Two cover sheets of a vehicle meet in a long seam on top, with nothing under it. This part closes that gap.

- Datum: vehicle centre; heights from the sheets' underside.
- Seam at y 380, 0.8 mm wide. The outer sheet stays flat to y 391, then bends down.
- The outer sheet is held by M3 screws at x ±352, y 386.
- Inboard, lift columns reach out to y 374, up to 5 mm below the sheets. Their feet, far below, reach y 375 and are lowered past the seam at assembly, before the sheets go on.
- Cross tubes of the welded frame have facing sides at x ±460 and end at y 385.
- Load: a hand leaning on the seam, 100 N.
- 80 a year, indoors.

There are only 17 mm between the columns and the bend of the outer sheet. A tube that narrow would give a screw little wall, so I use solid S235 flat bar, 14 × 12 mm, sawn to 920 mm.

It lies from y 376 to 390. That leaves 2 mm to the columns in place and 1 mm to their feet on the way down, so the bar must be straight after welding. It puts 3.6 mm under the inner sheet's edge and 9.6 mm under the outer one, which carries the screws. Nine millimetres of its width overlap the cross tubes for the weld.

The two M3 threads go right through and are tapped after welding. They sit 4 mm from the outer edge.

The bar is slender: with its ends held, 100 N in the middle bends it about 1 mm. That is enough for a seam, but not for a person's weight.

The part in CadQuery (millimetres):

```python
"""Deck bar. Lies under the seam of the inner sheet (deck) and the outer one (side cap).

Drawn for the -Y side: Y = 0 is the bar's outer edge, at y -390 from the vehicle's centre, and Y runs inward. Z = 0 is the sheets' underside.
"""

import cadquery as cq

TUBE = 40
TOP_CROSS_X = 480
DECK_BAR = (14, 12)
DECK_BAR_Y = 390
COVER_SCREW = 3
SIDE_CAP_TOP_SCREWS = [(-352, -386), (352, -386)]

bar = (
    cq.Workplane("XY")
    .rect(2 * TOP_CROSS_X - TUBE, DECK_BAR[0])
    .extrude(-DECK_BAR[1])
    .translate((0, DECK_BAR[0] / 2, 0))
)
screw_holes = (
    cq.Workplane("XY")
    .pushPoints([(x, y + DECK_BAR_Y) for x, y in SIDE_CAP_TOP_SCREWS])
    .circle(COVER_SCREW / 2)
    .extrude(-DECK_BAR[1])
)

result = bar.cut(screw_holes)
```
